- Carries a welding torch's wire drive under a robot's collision coupling.
- Datum: the centre of the coupling's lower face; x sideways, z up.
- Coupling: two M6 threads from below at x ±9 mm, and two 4 mm dowel seats at y ±11 mm: a round hole at −11, and a slot along y at +11.
- Drive: a shoulder centred at x 85.5, z −27.6 mm, tilted 17° about y. It has the same pattern of threads and dowel seats, entered from above. From that centre the shoulder runs 22 mm toward the coupling, and 23 mm the other way to the drive's upright wall.
- The torch must return to the same place after it has been taken off.
- The coupling lets go at 20 N m, which limits the load.
- Hot spatter near by; low weight wanted.
- 40 a year.

Two seats at 17° to each other must stay true, so one solid piece beats a bolted or welded bracket. It is 6061-T6, milled round its outline from flat bar 34 mm wide.

The pad under the coupling is 11 mm thick. The block on the drive's shoulder is 26 mm thick, 38 mm long at its top and 43 mm at its seat, and takes long M6 screws from above. The two hollow corners have an 8 mm radius, so a stout cutter can follow the outline.

Each seat has two pressed 4 mm dowels, which bring the torch back to its place; the screws only clamp.

The flat seat on the drive runs 24 mm from the centre on the coupling's side, past the shoulder's end at 22 mm. If it ended at 19 mm, like the block's top, the sloping underside would dip 0.14 mm into the shoulder. The holder would then bear only on that edge and at its own far end, tilted by 0.14 / 39, or 0.2°.

The weakest section is the pad across its dowels. Taken as 26 × 11 mm, it sees 20,000 / 524 = 38 MPa when the coupling lets go. The coupling trips long before the holder bends.

The holes are drilled and reamed in a jig. Tumbling finishes it.

The part in build123d (millimetres):

```python
"""Torch holder. The origin is the centre of the robot's tool flange, with z up; the brief's datum lies at x 49, z -160."""

from typing import NamedTuple
from build123d import *

CLEARANCE = {3: 3.4, 4: 4.5, 5: 5.5, 6: 6.6, 8: 9, 10: 11, 12: 13.5, 16: 17.5}
GRIP = 0.02
ADAPTER = ((0, 0, 98), (-9, 0, 98), (-20, 1, 95), (-38, 8, 93), (-65, 24, 94), (-88, 40, 96), (-101, 47, 99), (-109, 49, 99))  # z, x, diameter
ADAPTER_H = -ADAPTER[-1][0]
ADAPTER_X = ADAPTER[-1][1]
COUPLING_H = 51
HOLDER_W, HOLDER_T, HOLDER_BLOCK, HOLDER_PITCH = 34, 11, 26, 18
HOLDER_DOWEL, HOLDER_DOWEL_PITCH = (4, 12), 22  # at each seat one enters a round hole in the coupling or drive, and one a slot
DRIVE_AT, DRIVE_TILT, DRIVE_SEAT, DRIVE_SEAT_X = (140, 0, -320), 17, 125, -44
Z = Vector(0, 0, 1)


class Bore(NamedTuple):
    """A drilled hole, with its thread, countersink or reamed size."""
    at: Vector
    along: Vector
    d: float
    depth: float
    tap: int = 0
    tap_depth: float = 0
    sink: float = 0
    ream: float = 0


def plain(places, along, d, thickness):
    return [Bore(Vector(at), along, d, thickness + 0.5) for at in places]


def reamed(places, along, d, depth):
    return [Bore(Vector(at), along, d - 0.2, depth, ream=d) for at in places]


def drill(holes):
    """Takes the holes out of the part that is being built; blind ones end in the drill's point."""
    tools = []
    for h in holes:
        d = h.ream or h.d
        mouth = h.tap or d
        rows = [(h.sink, -0.5), (h.sink, 0), (mouth, (h.sink - mouth) / 2)] if h.sink else [(mouth, -0.5)]
        rows += [(h.tap, h.tap_depth), (d, h.tap_depth)] if h.tap else []
        outline = [(0, 0, -0.5), *((w / 2, 0, z) for w, z in rows), (d / 2, 0, h.depth), (0, 0, h.depth + 0.3 * d)]
        tools.append(Plane(h.at, z_dir=h.along) * Solid.revolve(Face(Wire.make_polygon(outline)), 360, Axis.Z))
    add(tools, mode=Mode.SUBTRACT)


COUPLING_AT = Pos(ADAPTER_X, 0, -ADAPTER_H)
DRIVE = Pos(*DRIVE_AT) * Rot(0, DRIVE_TILT, 0)  # z = 0 where the neck leaves the drive
HOLDER_SCREWS = [Vector(x * HOLDER_PITCH / 2, 0, -COUPLING_H) for x in (-1, 1)]
DRIVE_SCREWS = [Vector(DRIVE_SEAT_X + x * HOLDER_PITCH / 2, 0, DRIVE_SEAT) for x in (-1, 1)]
HOLDER_DOWELS = [Vector(0, y * HOLDER_DOWEL_PITCH / 2, -COUPLING_H) for y in (-1, 1)]
DRIVE_DOWELS = [Vector(DRIVE_SEAT_X, y * HOLDER_DOWEL_PITCH / 2, DRIVE_SEAT) for y in (-1, 1)]
DOWEL_SEAT = HOLDER_DOWEL[1] / 2 + 1


def holder_outline():
    """In the tool's x and z: a pad under the coupling, and a block on the drive's shoulder."""
    top = -ADAPTER_H - COUPLING_H
    on_drive = [(DRIVE * Pos(DRIVE_SEAT_X + x, 0, DRIVE_SEAT + z)).position for x, z in ((-24, 0), (19, 0), (19, HOLDER_BLOCK), (-19, HOLDER_BLOCK))]  # the flat runs on 2 past the shoulder's end
    return [(ADAPTER_X - 20, top), (ADAPTER_X - 20, top - HOLDER_T), (ADAPTER_X + 24, top - HOLDER_T), *((p.X, p.Z) for p in on_drive), (ADAPTER_X + 52, top - 5), (ADAPTER_X + 26, top)]


def holder_holes():
    return (plain([(COUPLING_AT * Pos(p)).position for p in HOLDER_SCREWS], -Z, CLEARANCE[6], HOLDER_T)
            + plain([(DRIVE * Pos(p + Z * HOLDER_BLOCK)).position for p in DRIVE_SCREWS], -Plane(DRIVE).z_dir, CLEARANCE[6], HOLDER_BLOCK)
            + reamed([(COUPLING_AT * Pos(p)).position for p in HOLDER_DOWELS], -Z, HOLDER_DOWEL[0] - GRIP, DOWEL_SEAT)
            + reamed([(DRIVE * Pos(p)).position for p in DRIVE_DOWELS], Plane(DRIVE).z_dir, HOLDER_DOWEL[0] - GRIP, DOWEL_SEAT))


with BuildPart() as holder:
    with BuildSketch(Plane.XZ) as side:
        points = holder_outline()
        Polygon(*points, align=None)
        for k, point in enumerate(points):
            fillet(side.vertices().sort_by_distance((*point, 0))[0], 8 if k in (2, 7) else 2)  # the two hollow corners take the cutter
    extrude(amount=HOLDER_W / 2, both=True)
    drill(holder_holes())

result = holder.part
```
